This is the cross piece of a three-wheeled robot's front axle. It joins both kingpins and carries the front of the frame. One is needed.

Measured from its middle, at the height of the wheel centres:
- Kingpin blocks, 25 mm square and 46 high, sit at its ends with their plumb axes at 150 mm to each side.
- Two posts of 25 mm square tube stand on it at 92.5 mm to each side and lead up to the frame.
- At the middle, a 25 mm square steering pivot block is fixed to its front and a 16 mm square stop post to its back.
- Each wheel stands 240 mm out and carries 100 N at rest; allow three times that for bumps.
- Use is on dry floors and yards.

The worst bending is at the posts: 300 N × (240 − 92.5) mm = 44 N·m. Square tube of 25 mm with a 1.5 mm wall has a section modulus of about 1,000 mm³, so it sees 44 MPa against a yield of 235 for S235. Strength is no issue.

The 25 mm size makes its faces flush with the blocks and the posts, so every joint is a simple weld between flat faces. It also gives the steering pivot and stop post a flat to stand on.

Its length is what the blocks leave between them: 300 − 25 = 275 mm. Both ends are sawn square, with no mitre. Once the blocks are welded on, the tube is shut, and hot air would blow through the last bead. A 4 mm vent in the underside, at the middle, lets it out where no other piece is welded.

CAD program (CadQuery, mm):

```python
"""Front beam."""

import cadquery as cq

TUBE = 25
HEAVY_WALL = 1.5
VENT = 4  # lets the air out of a tube that is welded shut
BLOCK = 25
KINGPIN_Y = 150


def square_bar(size, length, radius):
    return cq.Workplane("XY").box(size, length, size).edges("|Y").fillet(radius)


def square_tube(size, wall, length):
    outside = square_bar(size, length, 1.5 * wall)
    inside = square_bar(size - 2 * wall, length, 0.5 * wall)
    return outside.cut(inside)


BEAM_L = 2 * KINGPIN_Y - BLOCK

vent = cq.Workplane("XY", origin=(0, 0, -TUBE / 2)).circle(VENT / 2).extrude(TUBE / 2)

result = square_tube(TUBE, HEAVY_WALL, BEAM_L).cut(vent)
```
